This plate is the floor of a small ducted quadcopter: it holds the motors, the control board and the duct body above it. Datum: centre of its top face; x left, y aft; mm.

- Motors at (±30.05, ±30.05): base 13.4 across, four M2 threads on a 9 mm circle, on the x and y directions. Shaft ends project 0.4 below the base.
- Duct body: 2 mm screws from below at (±50.35, ±50.35), (±30.05, 0) and (0, ±30.05)
- Board: M2 screws from below, 18.03 out on each axis
- USB socket, 7.5 x 2.5, centred at (0, -11.6), reaches 0.6 below the top face; its plug comes from below.
- The floor is 4 mm below the top face; screw heads are 1.3 high.
- Each rotor lifts up to 1.08 N. Its 50 mm air stream must pass, and its tips have 1.1 mm clearance.
- A bump puts 48 N or more on a corner.
- 500 a year

Air must pass and the motors must hardly move, so the plate is a skeleton of stiff, narrow members. It is routed from 1.5 mm 7075-T6; with the screw heads that takes 2.8 of the 4 mm above the floor.

A central star carries the board. Curved ribs, 2.8 mm wide, link its arm tips to the motor pads. Two ribs share 1.08 N at a 27 mm lever: 14 MPa and about 0.06 mm of sag, so the rotor hardly leans into its 1.1 mm clearance. Spokes 3 mm wide run out to the corner screws; 48 N along one gives 48/(3 x 1.5) = 11 MPa.

Each 14.4 mm pad has a cloverleaf opening that frees the shaft end and saves weight, leaving metal round the four screws. The motor's base covers it, so it feeds no air to the windings. The front window admits the USB plug. Slots and a rear window open the middle further. Inner corners are rounded for the cutter.

CAD program (build123d, mm):

```python
"""Bottom plate. z = 0 is its underside; the top face, the brief's datum, is at z = 1.5."""

import math
from build123d import *

WHEELBASE = 85
MOTOR_XY = WHEELBASE / 2 / math.sqrt(2)
PLATE_T = 1.5
STACK_SQUARE = 25.5  # whoop board standard, turned 45 degrees
STACK_R = STACK_SQUARE / math.sqrt(2)
M2_CLEAR = 2.2
PAD_R, SPOKE_W, SPOKE_REACH, EYE_R = 7.2, 3, 28.7, 2.8
RIB_W, RIB_AT, RIB_R = 2.8, 30.7, 120
STAR_R, PLATE_FILLET = 27.2, 1
RELIEF_R, RELIEF_BOSS_R, RELIEF_FILLET = 5.2, 2.1, 0.85
VENTS = [(0, 30.5, 2.5), (6, 21.5, 2.2), (-6, 21.5, 2.2)]  # y, length, width
WINDOW_FROM, WINDOW_TO, WINDOW_W = 9.5, 15.4, 13  # front window, 0.85 clear of the USB socket
BACK_WINDOW = [(6.2, 10.8), (2.6, 15.2), (-2.6, 15.2), (-6.2, 10.8)]
CORNER_XY = MOTOR_XY + SPOKE_REACH / math.sqrt(2)
MOTOR_PCD = 9
ROTORS = [(-1, 1, 1, 28), (-1, -1, -1, 33), (1, 1, -1, 10), (1, -1, 1, 68)]  # side, end, hand (1: anticlockwise from above), blade angle
MOTORS = [(side * MOTOR_XY, end * MOTOR_XY) for side, end, _, _ in ROTORS]
CORNERS = [(side * CORNER_XY, end * CORNER_XY) for side, end, _, _ in ROTORS]
SIDES = [(MOTOR_XY, 0), (-MOTOR_XY, 0)]
TIES = [(0, MOTOR_XY), (0, -MOTOR_XY)]
STACK = [(STACK_R, 0), (0, STACK_R), (-STACK_R, 0), (0, -STACK_R)]
MOTOR_HOLES = [(MOTOR_PCD / 2, 0), (0, MOTOR_PCD / 2), (-MOTOR_PCD / 2, 0), (0, -MOTOR_PCD / 2)]


def corners(sketch, inside):
    """The sharp corners of a sketch: those that point into the material, or out of it."""
    face = sketch.faces()[0]
    found = []
    for vertex in face.vertices():
        ways = [e.tangent_at(0) if (e @ 0 - Vector(vertex)).length < 1e-4 else -e.tangent_at(1)
                for e in face.edges() if min((e @ t - Vector(vertex)).length for t in (0, 1)) < 1e-4 and not e.is_closed]
        if len(ways) == 2 and ways[0].get_angle(ways[1]) < 174:
            if face.is_inside(Vector(vertex) + (ways[0] + ways[1]).normalized() * 0.05) != inside:
                found.append(vertex)
    return found


with BuildPart() as plate:
    with BuildSketch() as plan:
        Rectangle(2 * MOTOR_XY, 2 * MOTOR_XY)
        with Locations(*MOTORS):
            Circle(STAR_R, mode=Mode.SUBTRACT)
        with BuildSketch(mode=Mode.PRIVATE) as rib:
            with Locations((RIB_AT + RIB_R, 0)):
                Circle(RIB_R + RIB_W / 2)
                Circle(RIB_R - RIB_W / 2, mode=Mode.SUBTRACT)
            Rectangle(WHEELBASE, 2 * (MOTOR_XY - 3), mode=Mode.INTERSECT)
        with PolarLocations(0, 4):
            add(rib.sketch)
        with PolarLocations((WHEELBASE + SPOKE_REACH) / 2, 4, 45):
            Rectangle(SPOKE_REACH, SPOKE_W)
        with Locations(*MOTORS):
            Circle(PAD_R)
        with Locations(*CORNERS):
            Circle(EYE_R)
        with Locations(*SIDES, *TIES):
            Circle(EYE_R - 0.2)
        fillet(corners(plan.sketch, inside=True), PLATE_FILLET)
    extrude(amount=PLATE_T)
    with BuildSketch(mode=Mode.PRIVATE) as relief:  # frees the shaft's end and bares the underside of the motor's base
        Circle(RELIEF_R)
        with Locations(*MOTOR_HOLES):
            Circle(RELIEF_BOSS_R, mode=Mode.SUBTRACT)
        fillet(corners(relief.sketch, inside=False), RELIEF_FILLET)
    with BuildSketch(mode=Mode.PRIVATE) as windows:  # the front one takes the micro USB plug
        with BuildLine():
            arc = ThreePointArc((-WINDOW_W / 2, -WINDOW_FROM), (0, -WINDOW_TO), (WINDOW_W / 2, -WINDOW_FROM))
            Line(arc @ 1, arc @ 0)
        make_face()
        Polygon(*BACK_WINDOW, align=None)
        fillet(windows.vertices(), PLATE_FILLET)
    with BuildSketch():
        with Locations(*MOTORS):
            add(relief.sketch)
        add(windows.sketch)
        for y, length, width in VENTS:
            with Locations((0, y)):
                SlotOverall(length, width)
        with Locations(*CORNERS, *SIDES, *TIES, *STACK):
            Circle(M2_CLEAR / 2)
        with Locations(*MOTORS), Locations(*MOTOR_HOLES):
            Circle(M2_CLEAR / 2)
    extrude(amount=PLATE_T, mode=Mode.SUBTRACT)

result = plate.part
```
